In a sewer crawler's sealed gear room, this gear drives one wheel axle. It meshes with an idler of 28 teeth, module 1, whose axis is 28 mm away and whose teeth lie 6 to 13 mm from the crawler's middle. On the same scale the hull's wall ends at 5.5, a circlip sits in the axle's groove at 6.5 to 7.6, and a 1 mm shim against the outer bearing begins at 15. The axle is 10 mm thick, with a key 3 wide and 7 long at 7.8 to 14.8 that stands 1.2 mm proud. Torque reaches 4.5 N m when one wheel alone grips; 600 gears a year.

A centre distance of 28 mm with module 1 gives 28 teeth here too. At 4.5 N m they take 4.5 / 0.014 = 321 N. Over 7 mm of width that bends a tooth with 321 / (7 × 1 × 0.35) = 131 MPa.

Case-hardened 16MnCr5 bears this and resists wear. The gear is turned, broached, hobbed and hardened, and then its bore is ground to 10 mm.

The circlip lies within the width of the teeth, so the face toward the hull is recessed 1.6 deep and 17.5 wide; pliers can still open the ring. On the other side a 17 mm hub runs out to the shim at 15. Ring, gear, shim and bearing thus locate one another without a screw.

The hub also gives the key its full 7 mm. Its flank carries 900 N on 8.4 mm², about 107 MPa.

The part in CadQuery (millimetres):

```python
"""Axle gear."""

import math
import cadquery as cq

MODULE, TEETH = 1, 28  # nine equal gears a side
SPLIT_Y = 16
GEAR_IN, GEAR_OUT = 6, 13


def polar(r, angle):
    return r * math.cos(math.radians(angle)), r * math.sin(math.radians(angle))


def half_tooth(module, teeth, backlash, r):
    """Half the angle that a 20 degree involute tooth fills at radius r."""
    pitch_r, involute = module * teeth / 2, lambda a: math.tan(a) - a
    base = pitch_r * math.cos(math.radians(20))
    return math.degrees((math.pi * module / 2 - backlash) / (2 * pitch_r) + involute(math.radians(20)) - involute(math.acos(min(1, base / r))))


def gear_teeth(a, b, module, teeth, backlash):
    """A spur gear along z, with a tooth on +x."""
    tip, root = module * (teeth / 2 + 1), module * (teeth / 2 - 1.25)
    foot = max(root, module * teeth / 2 * math.cos(math.radians(20)))
    flank = (foot + tip) / 2

    def at(r, side, middle):
        return polar(r, middle + side * half_tooth(module, teeth, backlash, r))

    outline = cq.Workplane("XY", origin=(0, 0, a)).moveTo(*at(root, -1, 0))
    for k in range(teeth):
        middle = 360 * k / teeth
        if foot > root:
            outline = outline.lineTo(*at(foot, -1, middle))
        outline = (
            outline.threePointArc(at(flank, -1, middle), at(tip, -1, middle))
            .threePointArc(polar(tip, middle), at(tip, 1, middle))
            .threePointArc(at(flank, 1, middle), at(foot, 1, middle))
        )
        if foot > root:
            outline = outline.lineTo(*at(root, 1, middle))
        outline = outline.threePointArc(polar(root, middle + 180 / teeth), at(root, -1, middle + 360 / teeth))
    return outline.close().extrude(b - a)


hub = cq.Workplane("XY", origin=(0, 0, GEAR_IN)).circle(8.5).extrude(SPLIT_Y - 1 - GEAR_IN)
hub_foot = cq.selectors.BoxSelector((-9, -9, GEAR_OUT - 0.1), (9, 9, GEAR_OUT + 0.1), boundingbox=True)

# room for the circlip
circlip_room = (
    cq.Workplane("XY", origin=(0, 0, GEAR_IN))
    .circle(8.75)
    .extrude(1.6)
    .faces(">Z")
    .edges()
    .fillet(0.6)
)

bore = cq.Workplane("XY", origin=(0, 0, GEAR_IN)).circle(10 / 2).extrude(SPLIT_Y - GEAR_IN)

# DIN 6885 keyway, 3 wide
keyway = cq.Workplane("XY", origin=(0, 0, GEAR_IN)).box(6.4, 3, SPLIT_Y - GEAR_IN, centered=(False, True, False))

result = (
    gear_teeth(GEAR_IN, GEAR_OUT, MODULE, TEETH, 0.06)
    .union(hub)
    .edges(hub_foot)
    .fillet(0.6)
    .cut(circlip_room)
    .cut(bore)
    .cut(keyway)
)
```
